This is the lower guide rail of a gantry's beam. Three lie end to end, each on a seat 1,201.7 mm long, so we need 180 a year.

Datum: the shoulder that the rail's inner edge rests on, 2.5 mm high, and the seat's face. Rollers with a 90° vee run along the outer edge. The vee's virtual apex is 35 mm from the shoulder and 10 mm above the seat; its floor is at 34 mm. The carriage passes 22 mm above the seat.

The seat has M8 threads 15 mm from the shoulder: every 100 mm from -550 to +550 mm about the middle, and one 15 mm from each end. At each outer end of the row, a 14 mm sleeve round the screw 550 mm from the rail's middle must enter the rail by 9 mm and may push it lengthwise with 19 kN in a crash.

Each roller brings about 1 kN radially and 0.6 kN sideways, plus preload. Expect dust and a film of oil.

Rolling line contact wants a hard surface over a tough core, so the rail is 42CrMo4, milled, hardened and ground.

The section is 20 mm thick, which centres the vee at 10 mm and leaves 2 mm under the carriage. Two 45° flanks start 25 mm from the shoulder. They are cut off at 33 mm, leaving a 4 mm flat that clears the vee's floor by 1 mm, so the rollers touch only the flanks.

Fourteen 9 mm holes match the seat. Each has a counterbore 14 mm wide and 9 mm deep, which sinks an M8 head and also takes the crash sleeve. There the pressure is 19 kN / (14 x 9 mm) = 151 MPa. Counterboring all holes alike lets any rail go in any place.

The length is 1,201.4 mm, 0.3 mm under the seat's pitch, so that neighbours never force each other out of place.

The model, in CadQuery:

```python
"""Y plain rail, drawn with its flanks up; on the beam they point down.

x runs from the rail's middle and z from the edge that rests on the shoulder. y = 0 is the face toward the carriage, and y = 20 lies on the seat.
"""

from math import pi
import cadquery as cq

CLEARANCE = {3: 3.4, 4: 4.5, 5: 5.5, 6: 6.6, 8: 9, 10: 11, 12: 13.5, 20: 22}
COUNTERBORE = {4: 8, 5: 10, 6: 11, 8: 14, 10: 18}


def both(a):
    return (-a, a)


MODULE = 1.5
TOOTH_PITCH = pi * MODULE
RAIL_TEETH = 255
RAIL_T = 20
RAIL_FLAT = 25
RAIL_TIP = 33
RAIL_L = RAIL_TEETH * TOOTH_PITCH
RAIL_JOINT = 0.3  # comes off each rail, so that neighbours never force each other out of place
RAIL_HOLE = 15
RAIL_PITCH = 100
RAIL_END_HOLE = 15
RAIL_SECTION = [(0, 0), (RAIL_T, 0), (RAIL_T, RAIL_FLAT), (RAIL_T - RAIL_TIP + RAIL_FLAT, RAIL_TIP), (RAIL_TIP - RAIL_FLAT, RAIL_TIP), (0, RAIL_FLAT)]
RAIL_SCREW_X = sorted([*both(RAIL_L / 2 - RAIL_END_HOLE), *[RAIL_PITCH * (k - 5.5) for k in range(12)]])

result = (
    cq.Workplane("YZ")
    .polyline(RAIL_SECTION)
    .close()
    .extrude((RAIL_L - RAIL_JOINT) / 2, both=True)
    .copyWorkplane(cq.Workplane("XZ"))
    .pushPoints([(x, RAIL_HOLE) for x in RAIL_SCREW_X])
    .cboreHole(CLEARANCE[8], COUNTERBORE[8], 9)
)
```
